A kerosene lantern's chimney carries a skirt that centres the globe's neck and lets cool air into the space round the flue. With the top edge of the glass as datum, the neck has an outside radius of 40.7 mm; the chimney's foot has a flange of 41.4 mm radius lying on the glass, a wall of 37.95 mm radius above it, and a conical shoulder at 29° to the level, which passes a radius of 34 mm at a height of 12.9 mm and is there to be joined to. A spring of 55.4 mm outside diameter stands on the chimney from 16 mm up, and the skirt's upper end must stay in a fixed sleeve of 31.4 mm inside radius that begins 48 mm up, through a rise of 33 mm that ends when the skirt meets it. It works hot and in the rain; 100,000 a year.

Three diameters have to follow one another, so I draw the skirt in steps from 0.4 mm DC01 steel and open its top. A narrow lip of the old floor is left there and stiffens the edge.

The upper band has an outside radius of 30.7 mm. That gives 0.7 mm of play in the sleeve and 2.6 mm round the spring, which the lip narrows to 1.6 mm. It reaches 52 mm up, 4 mm into the sleeve at rest.

Below it, a cone at the chimney's own 29° lies flat on the shoulder for spot welds. Where it starts to widen, it meets the sleeve and ends the pull.

The lowest wall is 41.6 mm in inside radius. It clears the chimney's flange and overlaps the glass by 6 mm, with a flared edge to lead the neck in.

Twenty 4 mm holes sit 23.4 mm up, above the welded cone, so their air stays outside the flue. Zinc and paint protect it.

The model, in CadQuery:

```python
"""Skirt. Heights count from the lantern's foot: the top edge of the glass lies at z = 181.3."""

from itertools import pairwise
from math import acos, copysign, tan
import cadquery as cq

sheet = 0.4
band_r = 30.7
skirt_r, skirt_step, skirt_top = 42, 186, 233.3
skirt = [(29.3, skirt_top), (band_r, skirt_top, 0.8), (band_r, 196.5, 2.5), (37, 193, 7), (39.6, skirt_step, 0.8),
         (skirt_r, skirt_step, 1.2), (skirt_r, 178, 0.8), (43.5, 177, 1.2), (43.5, 175.3)]
skirt_holes, skirt_hole_d, skirt_hole_z = 20, 4, 204.7


def corners(profile, depth):
    """The profile that runs at a depth to the right of this one."""
    ways = [(cq.Vector(*b[:2]) - cq.Vector(*a[:2])).normalized() for a, b in pairwise(profile)]
    moved = []
    for corner, (a, b) in zip(profile, pairwise([ways[0], *ways, ways[-1]])):
        point = cq.Vector(*corner[:2]) + (a + b).cross(cq.Vector(0, 0, 1)) * (depth / (1 + a.dot(b)))
        moved.append((point.x, point.y, 0 if a is b else corner[2] + depth * copysign(1, a.cross(b).z)))
    return moved


def plate_face(outline):
    """The face inside corners (u, v, radius)."""
    face = cq.Workplane("XZ").moveTo(*outline[0][:2])
    for before, (u, v, radius), after in zip(outline, outline[1:], outline[2:] + outline[:1]):
        if radius == 0:
            face = face.lineTo(u, v)
            continue
        corner = cq.Vector(u, v)
        a = (cq.Vector(*before[:2]) - corner).normalized()
        b = (cq.Vector(*after[:2]) - corner).normalized()
        length = radius / tan(acos(a.dot(b)) / 2)
        start, end = corner + a * length, corner + b * length
        face = face.lineTo(start.x, start.y).tangentArcPoint((end.x, end.y), relative=False)
    return face.close()


def wall(profile, t):
    """The section of a wall along a profile."""
    return plate_face(corners(profile, 0) + corners(profile, t)[::-1])


def shell(profile, t=sheet):
    """A round pressing."""
    return wall(profile, t).revolve(360, (0, 0, 0), (0, 1, 0))


hole = cq.Solid.makeCylinder(skirt_hole_d / 2, 4, cq.Vector(-2, 0, 0), cq.Vector(1, 0, 0))
holes = (
    cq.Workplane("XY", origin=(0, 0, skirt_hole_z))
    .polarArray(band_r, 0, 360, skirt_holes)
    .eachpoint(lambda loc: hole.moved(loc), combine=False)
)

result = shell(skirt).cut(holes)
```
